- The column of a drill stand leans back and is held by a clamp on two braces. This part is the hinge between column and clamp.
- Two 5 mm steel straps on the column, with inner faces 50 mm apart, carry its ends. Each has an 8.5 mm hole on the hinge's axis, for an M8 × 20 button-head screw from outside.
- The clamp's aluminium tongue lies between the straps: 49.6 mm wide, with a reamed 12 mm bore.
- The tongue must still swing when the straps are screwed tight.
- Load: 1.8 kN across the axis, spread along the tongue. Motion is a slow swing of about 4 degrees, a few times a day.
- Outdoors and wet. 1,200 a year.

The straps must be tight while the tongue stays free, so the pin doubles as a spacer. It is 50 mm long against the tongue's 49.6 mm. The screws pull the straps on to its ends and leave the tongue 0.4 mm of play. At 11.95 mm in diameter it turns in the 12 mm bore.

A screw enters each end, 15 mm deep after the strap. One 6.75 mm hole is drilled right through and tapped M8 for 17 mm from both ends, so there are no blind holes to clear of chips.

Taken as a beam over 50 mm, 1.8 kN gives 1,800 × 50 / 8 = 11 N m, about 75 MPa at mid-length. Free-cutting steel 11SMnPb30 bears that easily and suits a part that is all turning, drilling and tapping. Zinc plating keeps it from rusting in the bore.

CAD program (CadQuery, mm):

```python
"""Clamp pin."""

import cadquery as cq

COLUMN = 50
CLAMP_PIN, CLAMP_PIN_CORE, CLAMP_PIN_TAP = 11.95, 6.75, 17

result = (
    cq.Workplane("XY")
    .cylinder(COLUMN, CLAMP_PIN / 2)
    .faces(">Z").workplane(origin=(0, 0, 0)).hole(CLAMP_PIN_CORE)
    .faces(">Z").workplane(origin=(0, 0, 0)).hole(8, CLAMP_PIN_TAP)
    .faces("<Z").workplane(origin=(0, 0, 0)).hole(8, CLAMP_PIN_TAP)
)
```
